Six wires pass through a Ø12 hole in a circuit board 1.6 mm thick and down into a hollow robot joint that turns up to 360° either way. Something has to protect them from the board's edge and stop the twist there, so that it never reaches the plugs above. Five wires are Ø1.5; the sixth, Ø1.8, is three thin wires (AWG 26) twisted together, each with its own contact. They are threaded singly, with their crimped contacts on, before the plugs are fitted. A turning cable sleeve ends 2.5 mm under the board. It should fit by hand without tools or glue; 2,100 a year.

Stopping the twist means gripping each wire by itself; a plain ring would let the bundle turn. So this is a rubber disc with six holes, compression moulded in NBR, soft enough for the crimps to be pushed through.

The holes are Ø1.4, tight on the Ø1.5 wires and tighter on the Ø1.8 one, whose three contacts are pushed through the same hole one after another. They lie on a Ø4.6 circle, which leaves 0.9 mm of rubber between neighbours. The web they pass through is 2 mm thick.

A groove of Ø12.2 fills the board's hole with a slight squeeze. Lips of Ø14 hold it on both faces with 1 mm of overlap; the lower lip's edge is chamfered so that it snaps through. Each lip is 0.8 mm thick, which leaves 1.7 mm to the turning sleeve. Above the web the middle is hollow, so the upper lip can fold.

The part in CadQuery (millimetres):

```python
"""Board grommet. Its web grips each wire in a hole of its own, so the twist ends here, 12 mm from the plug. The crimps are pushed through the rubber."""

import cadquery as cq

LEAD_IN = 0.5
BOARD_T = 1.6
BOARD_BORE = 12
GROMMET_LIP, GROMMET_T, GROMMET_WEB, GROMMET_PCD, GROMMET_ANGLES = 1, 0.8, 2, 4.6, range(30, 360, 60)
POWER_D = 1.5

r, t, web = BOARD_BORE / 2, GROMMET_T, GROMMET_WEB - GROMMET_T
bore, lip = r - GROMMET_LIP, r + GROMMET_LIP

profile = [
    (0, -t),
    (lip - LEAD_IN, -t),
    (lip, -t + LEAD_IN),
    (lip, 0),
    (r + 0.1, 0),
    (r + 0.1, BOARD_T),
    (lip, BOARD_T),
    (lip, BOARD_T + t),
    (bore + t, BOARD_T + t),
    (bore, BOARD_T),
    (bore, web),
    (0, web),
]

result = (
    cq.Workplane("XZ")
    .polyline(profile)
    .close()
    .revolve(360, (0, 0, 0), (0, 1, 0))
    .copyWorkplane(cq.Workplane("XY", origin=(0, 0, web)))
    .polarArray(GROMMET_PCD / 2, GROMMET_ANGLES.start, 360, len(GROMMET_ANGLES))
    .hole(POWER_D - 0.1, GROMMET_WEB)
)
```
